This cap closes the end of a pneumatic slide's aluminium carriage. It holds in a gland and two washers, and a trim stop strikes it.

Datum: the middle of the end face, x along its length. The cap drops into a pocket 2.5 mm deep with round ends, 23.8 mm wide and 50.8 mm between end centres, and must not stand out. Under it are a 22.2 mm gland seat at the centre and a 23.8 mm washer recess at each x ±25.4; only the webs between them are solid. The gland's 16 mm nose comes through. Bumpers of 17.5 mm pass at x ±25.4 and swell when squeezed.

A urethane pad, 8 mm across, lands at x 9.3, y −7.8 with 900 N. Air pushes the gland outward with 220 N. It must come off for seal changes. 1000 a year, indoors.

A flat outline with five holes is a laser job, and 2.5 mm DC01 sheet fills the pocket exactly. Steel gives the pad a face that won't wear as bare aluminium would; blackening protects it indoors.

The outline is 23.6 mm wide, 0.2 mm less than the pocket. The centre hole is 16.2 mm, so the nose passes and the gland's shoulder is caught. The outer holes are 19.6 mm: each bumper has 1 mm all round to swell, and the 23.6 mm washers behind can't come out.

Two countersunk 4-40 screws hold the cap, as the heads must lie flush. They sit in the solid webs at x 12.7, y 7.6 and x −12.7, y −7.6. On that diagonal they stay clear of the pad, and the cap also fits when turned half round. Each carries 110 N of the air load, about 28 MPa in the thread.

The pad only just fits between the centre hole and the cap's edge, so the whole pad lands on steel, though it swells past both when squeezed.

CAD program (FreeCAD, mm):

```python
"""End cap. Its length lies along x, its outer face at z = CAP_T."""

import math

import FreeCAD as App
import Part
from FreeCAD import Vector

INCH = 25.4
SHAFT_PITCH = 2 * INCH
CAP_T, CAP_W, CAP_PLAY = 2.5, 23.6, 0.2
CAP_BUMPER_HOLE = 19.6
CAP_SCREW_Y = 7.6
CAP_SCREWS = [(k * CAP_SCREW_Y, -k * SHAFT_PITCH / 4) for k in (1, -1)]
CAP_HEAD_D = 5.7
CAP_HEAD_ANGLE = 82
CAP_SCREW_HOLE = 3.1
NOSE_D = 16

x, r = SHAFT_PITCH / 2, CAP_W / 2
outline = Part.Wire([
    Part.LineSegment(Vector(-x, -r, 0), Vector(x, -r, 0)).toShape(),
    Part.Arc(Vector(x, -r, 0), Vector(x + r, 0, 0), Vector(x, r, 0)).toShape(),
    Part.LineSegment(Vector(x, r, 0), Vector(-x, r, 0)).toShape(),
    Part.Arc(Vector(-x, r, 0), Vector(-x - r, 0, 0), Vector(-x, -r, 0)).toShape(),
])
cap = Part.Face(outline).extrude(Vector(0, 0, CAP_T))

cap = cap.cut(Part.makeCylinder((NOSE_D + CAP_PLAY) / 2, CAP_T + 2, Vector(0, 0, -1)))
for bumper_x in (-x, x):
    cap = cap.cut(Part.makeCylinder(CAP_BUMPER_HOLE / 2, CAP_T + 2, Vector(bumper_x, 0, -1)))

head_depth = CAP_HEAD_D / 2 / math.tan(math.radians(CAP_HEAD_ANGLE / 2))
for y, z in CAP_SCREWS:
    cap = cap.cut(Part.makeCylinder(CAP_SCREW_HOLE / 2, CAP_T + 2, Vector(-z, y, -1)))
    cap = cap.cut(Part.makeCone(CAP_HEAD_D / 2, 0, head_depth, Vector(-z, y, CAP_T), Vector(0, 0, -1)))

result = cap
Part.show(result)
```
